Background: an M5 × 0.8 steel screw in the lever of a guitar capo pushes on a plated steel jaw and slides along it each time the lever closes. This part forms the sliding end. Datum: the end face of the screw.

- It takes the last 5 mm of the screw's thread and must never come loose.
- Its nose must reach 5 mm beyond the datum.
- The jaw's surface leans by up to 49° from square to the screw's axis, and the contact must stay smooth over that whole range.
- Peak force is 130 N, square to the jaw.
- It must be unable to pass through the lever's M5 thread, so that the screw can't be wound out and lost.
- It should wear before the jaw does. Grease may be missing and hands are sweaty.
- 50,000 a year.

Brass C360 is softer than the steel jaw, so the wear falls on this piece, and it turns quickly from rod. The outside is 6 mm, which can't enter an M5 thread.

The nose has a radius of 1.5 mm and runs into a cone at 37° to the axis. The round part therefore reaches 90 − 37 = 53° from the axis, so a jaw leaning 49° still touches the round and not the cone. In use the nose beds in to a small flat.

The piece is 10 mm long: 5 on the screw and 5 beyond it. The thread is 6.2 mm deep, more than the 5 that the screw uses, and the drill goes to 7.4 so that the tap can run out. That leaves 1.3 mm of solid brass behind the nose. Thread-locking adhesive holds it on the screw. The wall beside the thread is only 0.5 mm, the price of a slim tip. It is nickel plated, with the thread tapped oversize to allow for it.

The model, in FreeCAD:

```python
"""Tip. Its open end is at z = 0 and its nose points to +z; the screw's end face, the datum, comes to z = 5."""

from math import cos, radians, sin, tan

import FreeCAD as App
import Part
from FreeCAD import Vector

THREAD = 5
TAP_DRILL = 4.2
DRILL_POINT = 118
TIP_D, TIP_CONE, NOSE_RADIUS, TIP_CHAMFER = 6, 37, 1.5, 0.1
TIP_LENGTH = 10
TIP_THREAD = 6.2
TIP_DRILLED = 7.4
TIP_APEX = TIP_LENGTH + NOSE_RADIUS * (1 / sin(radians(TIP_CONE)) - 1)
TIP_SHOULDER = TIP_APEX - TIP_D / 2 / tan(radians(TIP_CONE))
TIP_FLOOR = TIP_DRILLED + TAP_DRILL / 2 / tan(radians(DRILL_POINT / 2))


def nose_point(angle):
    """Point of the nose's arc at an angle above the horizontal."""
    return Vector(NOSE_RADIUS * cos(radians(angle)), 0,
                  TIP_LENGTH - NOSE_RADIUS * (1 - sin(radians(angle))))


nose_start = nose_point(TIP_CONE)
nose_end = Vector(0, 0, TIP_LENGTH)

outside = Part.makePolygon([
    Vector(THREAD / 2, 0, 0),
    Vector(TIP_D / 2 - TIP_CHAMFER, 0, 0),
    Vector(TIP_D / 2, 0, TIP_CHAMFER),
    Vector(TIP_D / 2, 0, TIP_SHOULDER),
    nose_start,
])
nose = Part.Arc(nose_start, nose_point((TIP_CONE + 90) / 2), nose_end).toShape()
inside = Part.makePolygon([
    nose_end,
    Vector(0, 0, TIP_FLOOR),
    Vector(TAP_DRILL / 2, 0, TIP_DRILLED),
    Vector(TAP_DRILL / 2, 0, TIP_THREAD),
    Vector(THREAD / 2, 0, TIP_THREAD),
    Vector(THREAD / 2, 0, 0),
])

profile = Part.Face(Part.Wire(outside.Edges + [nose] + inside.Edges))
tip = profile.revolve(Vector(0, 0, 0), Vector(0, 0, 1), 360)

result = tip
Part.show(result)
```
